A brewing kettle's heater needs 10,000 of these hairpin tubes a year, each giving off 3 kW into water or wort. The datum is the wet face of a 12 mm head. Both legs pass through 8.1 mm holes 16 mm apart and end 18 mm behind the datum. Inside run a resistance coil 3.2 mm across and, for the first 48 mm from each mouth, a live pin of 3.55 mm; both need at least 1.3 mm of packed insulating powder round them. A larger hairpin of the same tube stands in a parallel plane 13.9 mm away, its legs 32 mm apart and its bend starting 330 mm from the datum. Liquid must rise freely between the tubes.

Heat, cleaners and a tight bend all fall on this tube, so it is annealed 304. The holes set 8 mm outside. A 0.8 mm wall leaves a 6.4 mm bore and (6.4 − 3.55) / 2 = 1.4 mm of powder round the pin.

The hole spacing fixes the bend at 8 mm to the centreline, one tube diameter. The outside of the bend stretches by about 4/8, or half, which calls for ductile steel. The tube is filled and rolled down from 9.5 mm while straight, then annealed, bent, and pressed again at the bend to repack the powder.

The tip stands 330 mm from the head's face. The whole hairpin then lies beside the larger one's straight legs and keeps 8 mm from them; further out, the two bends would come closer. Only the head holds the legs, so the tube can lengthen when hot.

CAD program (FreeCAD, mm):

```python
"""Narrow sheath. z = 0 is at its mouths; the head's wet face is at z = -18 and the tip at z = -348."""

import FreeCAD as App
import Part
from FreeCAD import Vector

MOUTH = 18  # where the sheaths end, set by the brazing fixture
SHEATH_D = 8
SHEATH_WALL = 0.8
LEG_CIRCLE = 32
NARROW_REACH = 330  # from the wet face to the tips
NARROW_R = LEG_CIRCLE / 4
NARROW = (NARROW_R, MOUTH + NARROW_REACH - NARROW_R - SHEATH_D / 2)  # bend radius, straight leg
SHEATH_BORE = SHEATH_D - 2 * SHEATH_WALL


def bent_rod(r, leg, start, d):
    """A solid rod of diameter d along the hairpin."""
    right = Part.makeCylinder(d / 2, leg - start, Vector(r, 0, -leg))
    left = Part.makeCylinder(d / 2, leg - start, Vector(-r, 0, -leg))
    circle = Part.Circle(Vector(r, 0, -leg), Vector(0, 0, 1), d / 2)
    disc = Part.Face(Part.Wire(circle.toShape()))
    bend = disc.revolve(Vector(0, 0, -leg), Vector(0, 1, 0), 180)
    return right.multiFuse([bend, left]).removeSplitter()


def hairpin(r, leg, start, outside, inside):
    """A tube along a hairpin of radius r, whose legs begin `start` below the mouths."""
    return bent_rod(r, leg, start, outside).cut(bent_rod(r, leg, start, inside))


result = hairpin(*NARROW, 0, SHEATH_D, SHEATH_BORE)
Part.show(result)
```
